On a drone's landing gear a level cross tube meets each leaning leg, and the joint is made of two half shells. Please design the half with plain screw holes; the other one takes the threads.

Both tubes are 18 mm outside, with their axes in one plane, which is also the split. Origin where the axes cross; X along the cross tube, which starts at x = 14. The leg passes through at 70° to X and has a 4.2 mm hole through it at the origin, square to the split. The other half has pilot holes for 2.9 mm screws at x = 35, y = ±14.5.

In a 3 g landing the leg tries to spread and pulls on the cross tube with about 215 N. Mud, water, crop chemicals. 12,000 a year.

The half shell has to grip two tubes, so it stops 0.4 mm short of the split. With the same gap in the other half, the screws press on the tubes and not on plastic.

It is moulded in PA6-GF30 without slides, since everything opens square to the split. The wall is 3.5 mm round the leg and 3.2 mm round the cross tube. The leg's sleeve runs 22 mm each way from the centre. The branch is 42 mm long and so holds 28 mm of the cross tube.

A boss 14 mm high at the centre passes an M4 bolt through the leg, so this joint can't slide along it. Two ears at x = 35, tied by a web, take the small screws through 3.2 mm holes, close to where the cross tube is gripped.

That tube has no hole here: its 215 N pull rests on friction alone. A pull test on wet parts has to confirm it.

CAD program (build123d, mm):

```python
"""Cross tee A."""

import math
from build123d import *

DRAFT = 1
GEAR_D = 18
LEG_LEAN = 20
TEE_R, TEE_GAP, TEE_BRANCH, TEE_EAR_AT, TEE_EAR, TEE_EAR_H, TEE_BOSS_H = 12.5, 0.4, 42, 35, 14.5, 8, 14
CROSS_TEE_RUN = 22
TEE_CLEAR = 3.2
X = Vector(1, 0, 0)
Z = Vector(0, 0, 1)
SIDES = (1, -1)


def tan(angle):
    return math.tan(math.radians(angle))


def sin(angle):
    return math.sin(math.radians(angle))


def cos(angle):
    return math.cos(math.radians(angle))


def peg(at, d, length, along=Z, draft=0):
    """A round boss or hole that narrows by its draft."""
    plane = Plane(at, z_dir=along)
    return Solid.make_cone(d / 2, d / 2 - length * tan(draft), length, plane) if draft else Solid.make_cylinder(d / 2, length, plane)


def outline(corners, radius=0):
    with BuildSketch() as sketch:
        area = sum(a[0] * b[1] - a[1] * b[0] for a, b in zip(corners, [*corners[1:], corners[0]]))
        Polygon(*(corners if area > 0 else corners[::-1]), align=None)
        if radius:
            fillet(sketch.vertices(), radius)
    return sketch.face()


def oblong(x0, x1, y0, y1, radius=0):
    return outline([(x0, y0), (x1, y0), (x1, y1), (x0, y1)], radius)


def prism(face, height, draft=0, at=Location()):
    """A face raised along Z, narrowing by its draft."""
    with BuildPart() as raised:
        extrude(face, height, dir=Z, taper=draft)
    return at * raised.solid()


def half_space(plane):
    return plane.location * Solid.make_box(2000, 2000, 1000, Plane((-1000, -1000, 0)))


def level(z, sense=1):
    return Plane((0, 0, z), z_dir=(0, 0, sense))


angle = 90 - LEG_LEAN
run = CROSS_TEE_RUN
ear_holes = (TEE_CLEAR, TEE_CLEAR)

along = Vector(cos(angle), sin(angle), 0)
with BuildPart() as tee:
    add(peg(-along * run, 2 * TEE_R, 2 * run, along) - [half_space(Plane(along * side * run, z_dir=along * side + Z * tan(DRAFT)))
        for side in SIDES])
    add(peg((0, 0, 0), 2 * TEE_R - 0.6, TEE_BRANCH, X) - half_space(Plane((TEE_BRANCH, 0, 0), z_dir=X + Z * tan(DRAFT))))
    add(prism(oblong(TEE_EAR_AT - 2, TEE_EAR_AT + 2, -TEE_EAR, TEE_EAR), TEE_EAR_H, DRAFT))
    add([peg((TEE_EAR_AT, side * TEE_EAR, 0), 7.6, TEE_EAR_H, draft=DRAFT) for side in SIDES])
    add(peg((0, 0, 0), 10, TEE_BOSS_H, draft=DRAFT))
    split(bisect_by=level(TEE_GAP))
    add([peg(-along * 30, GEAR_D, 60, along), peg((0, 0, 0), GEAR_D + 0.02, 50, X), peg((0, 0, 0), 4.4, TEE_BOSS_H)], mode=Mode.SUBTRACT)
    add([peg((TEE_EAR_AT, side * TEE_EAR, 0), d, TEE_EAR_H) for side, d in zip(SIDES, ear_holes)], mode=Mode.SUBTRACT)

result = tee.part
```
